Please design the left tail fin of a jet-shaped toy drone. It is there for looks, but it must be light and soft, because the craft hits walls and gets picked up by it.

It stands on a foam boom. Take the middle of its root as datum, x forward, z up. The boom's top rises forward at 6.2°. It has a bed 50.5 mm long and 6 mm wide, centred at x = -0.6 and sunk 0.5 mm, with two pockets centred at x = -14 and 12.5. Each pocket is 7 × 3.4 mm and 3.5 mm deep, and narrows slightly downward. The fin leans outward by 15°. The retail box leaves 49 mm of height above the datum. Styling asks for a swept leading edge and panel lines on both faces. Yearly need: 100,000.

Foam beads fused in a shut mould give a fin that weighs little and gives way in a knock. The blade is the same on both sides of its middle plane and rounded from there to each face, so the mould can part on that plane all round the blade, with the fin lying flat.

It is 4.6 mm thick at the root and about 3.5 mm at the tip. Because it leans and the boom slopes, its foot runs slightly askew, 0.7 mm off the bed's middle at either end. It so takes up 6.2 mm in the 6 mm bed and presses about 0.1 mm into each side, which the foam allows. The root is about 49 mm long and the tip about 21 mm. Its span of 45.5 mm, leaning at 15°, stands 44 mm high, 5 mm under the limit.

The foot is cut at the boom's 6.2° so that it sits flat in its bed. Two tabs fill the pockets; they set the fin's place and add glue area. The foot lies 15° off square to the blade, so here the mould's parting line must step from the middle plane to the foot's inner edge, and the outer half forms the foot's face and the tabs' ends. That leaves a lip of about 0.3 mm at most beside the tabs, which soft foam springs over. Panel lines are 1.2 mm wide and only 0.35 mm deep, which leaves most of the thin tip whole.

CAD program (FreeCAD, mm):

```python
"""Left fin."""

import math

import FreeCAD as App
import Part
from FreeCAD import Vector

GROOVE_W = 1.2
BOOM_TOP = [(-116, 32), (-50, 39.2)]
FIN_LEAN = 15
FIN_T = 4.6
FIN_RIM = [(-24.6, -8), (32, -8), (-8.7, 45.5), (-29.3, 45.5)]  # along x and up the span, from the middle of the root
FIN_CROWN = [(-23, -8), (29, -8), (-9.5, 44.1), (-27.7, 44.1)]
FIN_CORNERS = [0, 0, 2.5, 2.5]
FIN_LINES = [[(-18.5, 1), (-24, 40), (-9, 40), (17, 5)], [(-14.5, 40), (3, 3.5)], [(-20, 14), (-5, 20)], [(-1.5, 13), (8, 17.5)], [(-10.5, 32), (-4, 34.5)]]
FIN_TABS = (-14, 12.5)
FIN_TAB = (7, 3.4, 3.5)


def rounded_outline(points, radii):
    """A closed outline through coplanar points, with a radius at each corner."""
    points, ends = [Vector(*p) for p in points], []
    for before, p, after, r in zip(points[-1:] + points, points, points[1:] + points[:1], radii):
        a, b = (before - p).normalize(), (after - p).normalize()
        half = a.getAngle(b) / 2
        reach = r / math.tan(half)
        middle = p + (a + b).normalize() * (r / math.sin(half) - r)
        ends.append((r, p + a * reach, middle, p + b * reach))
    edges = []
    for (r, start, middle, end), following in zip(ends, ends[1:] + ends[:1]):
        if r:
            edges.append(Part.Arc(start, middle, end).toShape())
        edges.append(Part.LineSegment(end, following[1]).toShape())
    return Part.Wire(edges)


def level(plane, x, y):
    return plane[0] + plane[1] * x + plane[2] * y


def sunk(plane, depth):
    return (plane[0] - depth, *plane[1:])


def panel(rim, crown, radii, base, top):
    """A flying surface: rounded from its rim, in the plane base, up to its crown, in the plane top."""
    layers = []
    for inset, rise in ((0, 0), (0.08, 0.35), (0.28, 0.66), (0.6, 0.89), (1, 1)):
        plan = [(a[0] + (b[0] - a[0]) * inset, a[1] + (b[1] - a[1]) * inset) for a, b in zip(rim, crown)]
        layers.append(rounded_outline([(x, y, level(base, x, y) * (1 - rise) + level(top, x, y) * rise) for x, y in plan], [r * (1 - 0.3 * inset) for r in radii]))
    return Part.makeLoft(layers, True, False, False, 8)


def strokes(lines, height, width=GROOVE_W):
    """Panel lines as round-ended bars that stand on the XY plane."""
    bars = []
    for line in lines:
        points = [Vector(*p) for p in line]
        for a, b in zip(points, points[1:]):
            nose = (b - a).normalize() * (width / 2)
            side = Vector(-nose.y, nose.x, 0)
            outline = Part.Wire([
                Part.LineSegment(a - side, b - side).toShape(),
                Part.Arc(b - side, b + nose, b + side).toShape(),
                Part.LineSegment(b + side, a + side).toShape(),
                Part.Arc(a + side, a - nose, a - side).toShape(),
            ])
            bars.append(Part.Face(outline).extrude(Vector(0, 0, height)))
    return bars[0].multiFuse(bars[1:]).removeSplitter()


def scribe(lines, floor):
    """The cutter for panel lines: everything over them, down to the solid floor."""
    return strokes(lines, 70).cut(floor)


def under_plane(top):
    """Everything that lies under a plane."""
    corners = [Vector(x, y, level(top, x, y)) for x, y in ((-300, -300), (300, -300), (300, 300), (-300, 300))]
    return Part.Face(Part.makePolygon(corners + corners[:1])).extrude(Vector(0, 0, -80))


def block(length, width, z0, z1, at, slope):
    """A drafted block that has its size at z0 and narrows toward z1."""
    def outline(z, less):
        x, y = length / 2 - less, width / 2 - less
        corners = [Vector(at[0] + i * x, at[1] + j * y, z) for i, j in ((1, 1), (-1, 1), (-1, -1), (1, -1))]
        return Part.makePolygon(corners + corners[:1])
    return Part.makeLoft([outline(z0, 0), outline(z1, slope * abs(z1 - z0))], True, True)


def boom_z(x):
    (x0, z0), (x1, z1) = BOOM_TOP
    return z0 + (z1 - z0) * (x - x0) / (x1 - x0)


def fin_tab(x):
    root = boom_z(x) - boom_z(0)
    return block(*FIN_TAB[:2], root + 0.5, root - FIN_TAB[2], (x, 0), slope=0.04)


FIN_PLANE = App.Placement(Vector(0, 0, 0), App.Rotation(Vector(1, 0, 0), 90 - FIN_LEAN))  # the left fin's middle: x along the craft, y up the span


def make_left_fin():
    top = (FIN_T / 2, 0, -0.012)
    half = panel(FIN_RIM, FIN_CROWN, FIN_CORNERS, (0, 0, 0), top)
    half = half.cut(scribe(FIN_LINES, under_plane(sunk(top, 0.35))))
    blade = half.fuse(half.mirror(Vector(0, 0, 0), Vector(0, 0, 1))).removeSplitter()
    fin = blade.transformed(FIN_PLANE.toMatrix())
    fin = fin.cut(under_plane((0, boom_z(1) - boom_z(0), 0)))
    return fin.multiFuse([fin_tab(x) for x in FIN_TABS]).removeSplitter()


result = make_left_fin()
Part.show(result)
```
